The right wall of a field rover's body keeps out rain and dust and carries a cooling fan with its outside filter cover, and the emergency stop. Taking x from the wall's middle, to the right as seen from outside, and heights from the ground, the frame behind it spans 497.6 mm in width and 166.9 to 561.1 mm in height, with M4 threads at x = ±46, ±138 and ±230 at heights 179.6 and 548.4, and at x = ±236.1 at heights 259, 329, 399 and 469. The fan (114 mm bore, M4 screws on a 105 mm square) is centred at x = 57, height 451, its filter cover takes M3 screws on 112 x 82 mm and must come off from outside, and the stop button (22 mm thread) sits at x = -98, height 478; three walls a year.

The frame carries the loads, so this can be a thin flat sheet: galvanised DX51D, 1.21 mm thick, laser-cut with every opening in one setting. The zinc saves painting.

- The outline is 487.6 x 389.2 mm. It is flush with the frame's top and leaves 5 mm of the frame bare at the sides and below.
- Twenty 4.5 mm holes match the frame's threads.
- The air opening is 114 mm, the fan's own bore, so the sheet does not choke it. Four 4.5 mm holes take the fan's screws.
- An M3 thread cut in 1.21 mm would have little more than two turns. Four 4.2 mm holes therefore take clinched standoffs, and the filter cover unscrews from outside without a loose nut behind.
- The stop button's hole is 22.3 mm. It lies 70 mm below the upper screw row.

CAD program (FreeCAD, mm):

```python
"""Right panel."""

import FreeCAD as App
import Part
from FreeCAD import Vector

SKIN_T = 1.21
LID_T = 1.9
SHEET_T = 1.9
ANGLE = 25.4
CLEAR = {3: 3.4, 4: 4.5, 5: 5.5, 6: 6.6, 8: 9}  # clearance holes
BODY_L = 500
BODY_H = 400
BODY_Z = 165
LID_Z = BODY_Z + BODY_H
GASKET_GAP = 2
FRAME_L = BODY_L - 2 * SKIN_T
FRAME_Z0, FRAME_Z1 = BODY_Z + SHEET_T, LID_Z - LID_T - GASKET_GAP
GAUGE = ANGLE / 2  # heel of an angle to its row of screws
SIDE_SCREWS = [(k - 2.5) * 92 for k in range(6)]
CORNER_SCREWS = [(k - 1.5) * 70 for k in range(4)]
BORDER = 5  # of the frame, left bare beside and below each wall
FAN_PITCH = 105
FAN_BORE = 114
VENT_PITCH = (112, 82)
CLINCH_D = 4.2
SIDE_VENT = (57, 451)
STOP_AT, STOP_HOLE = (-98, 478), 22.3


def rounds(places, d):
    """Cylinders through the skin, for holes."""
    return [Part.makeCylinder(d / 2, SKIN_T + 2, Vector(x, y, -1)) for x, y in places]


def corners(center, dx, dy):
    """The four corners of a dx by dy rectangle about center."""
    return [(center[0] + i * dx / 2, center[1] + j * dy / 2) for i in (-1, 1) for j in (-1, 1)]


def wall_bolts(along, width):
    """A wall's screws: a row in the top and in the bottom angle, and one in each corner angle."""
    return [(x, z) for x in along for z in (FRAME_Z0 + GAUGE, FRAME_Z1 - GAUGE)] + [(s * (width / 2 - GAUGE), (FRAME_Z0 + FRAME_Z1) / 2 + z) for s in (-1, 1) for z in CORNER_SCREWS]


SIDE_BOLTS = wall_bolts(SIDE_SCREWS, FRAME_L)


def wall(width, bolts, vents):
    blank = Part.makeBox(width - 2 * BORDER, FRAME_Z1 - FRAME_Z0 - BORDER, SKIN_T, Vector(BORDER - width / 2, FRAME_Z0 + BORDER, 0))
    blank = blank.makeFillet(1, [e for e in blank.Edges if e.BoundBox.ZLength > SKIN_T / 2])
    holes = rounds(bolts, CLEAR[4]) + rounds(vents, FAN_BORE)
    for vent in vents:
        holes += rounds(corners(vent, FAN_PITCH, FAN_PITCH), CLEAR[4])
        holes += rounds(corners(vent, *VENT_PITCH), CLINCH_D)
    return blank.cut(holes)


panel = wall(FRAME_L, SIDE_BOLTS, [SIDE_VENT])
panel = panel.cut(rounds([STOP_AT], STOP_HOLE))

result = panel
Part.show(result)
```
